- The carrying handle of a charcoal basin, which is lifted straight up out of a deep jar by a gloved hand while it burns.
- Datum: the basin's axis, and its rim.
- Basin: 1.2 mm stainless, inside radius 90 mm at the rim, narrowing by 3 mm over the 152 mm below. The fuel starts 142 mm down.
- A loose grate, 164 mm across, must still go in and out past the handle.
- Jar: its rim is 394 mm above the basin's rim, and the lid closes it there. Food hangs round a clear circle of 213 mm.
- The hand should not have to reach more than 50 mm into the jar.
- Load: 40 N, with the basin at about 450 °C.
- Yearly need: 1,000.

A hinged handle this tall would fall over against the food, so this one is fixed upright. Its arch ends 355 mm above the basin's rim. That puts it 39 mm under the jar's rim, within reach and clear of the lid.

It is one strip of 304 stainless flat bar, 15 × 3 mm, bent the easy way. Both ends lie against the inside of the wall and lap it by 35 mm for welding, which leaves 172 mm between them for the grate. The legs follow the wall to 35 mm above the rim, then lean in by 9° to an arch of 45 mm radius. That leaves 87 mm inside for a gloved hand, and the handle stays within the basin's own width.

Each leg carries 20 N. Even if one section took the whole moment, 20 N × 89 mm / 22.5 mm³ is 79 MPa.

CAD program (CadQuery, mm):

```python
"""Bail. The origin is on the basin's axis, at the inside of its floor; the rim is at z = 192."""

from math import radians, sqrt, tan
import cadquery as cq

BASIN_H = 192
LEDGE_Z = 40
FLANGE_R = 96
BASIN = [(0, 0), (68, 0), (71, LEDGE_Z), (87, LEDGE_Z), (90, BASIN_H), (FLANGE_R, BASIN_H)]  # inside: radius, height
BAIL_W, BAIL_T, BAIL_LAP = 15, 3, 35  # a flat strap, welded upright to the basin's wall
BAIL_KNEE, BAIL_LEAN, BAIL_BEND = 35, 9, 45  # its arch stands in the jar's mouth, where a gloved hand takes it


def bail_path():
    """Up the basin's wall on the inside, over the arch and down again."""
    (low_r, low_z), (high_r, high_z) = BASIN[3:5]

    def on_wall(z):
        radius = low_r + (high_r - low_r) * (z - low_z) / (high_z - low_z)
        return sqrt(radius ** 2 - (BAIL_W / 2) ** 2) - BAIL_T / 2, z

    foot, knee = on_wall(BASIN_H - BAIL_LAP), on_wall(BASIN_H + BAIL_KNEE)
    apex = (0, knee[1] + knee[0] / tan(radians(BAIL_LEAN)))
    points = [foot, knee, apex, (-knee[0], knee[1]), (-foot[0], foot[1])]
    return cq.Wire.makePolygon([cq.Vector(0, y, z) for y, z in points]).fillet(BAIL_BEND)


path = bail_path()
bail = (
    cq.Workplane(cq.Plane(origin=path.positionAt(0), xDir=(1, 0, 0), normal=path.tangentAt(0)))
    .rect(BAIL_W, BAIL_T)
    .sweep(path)
)

result = bail
```
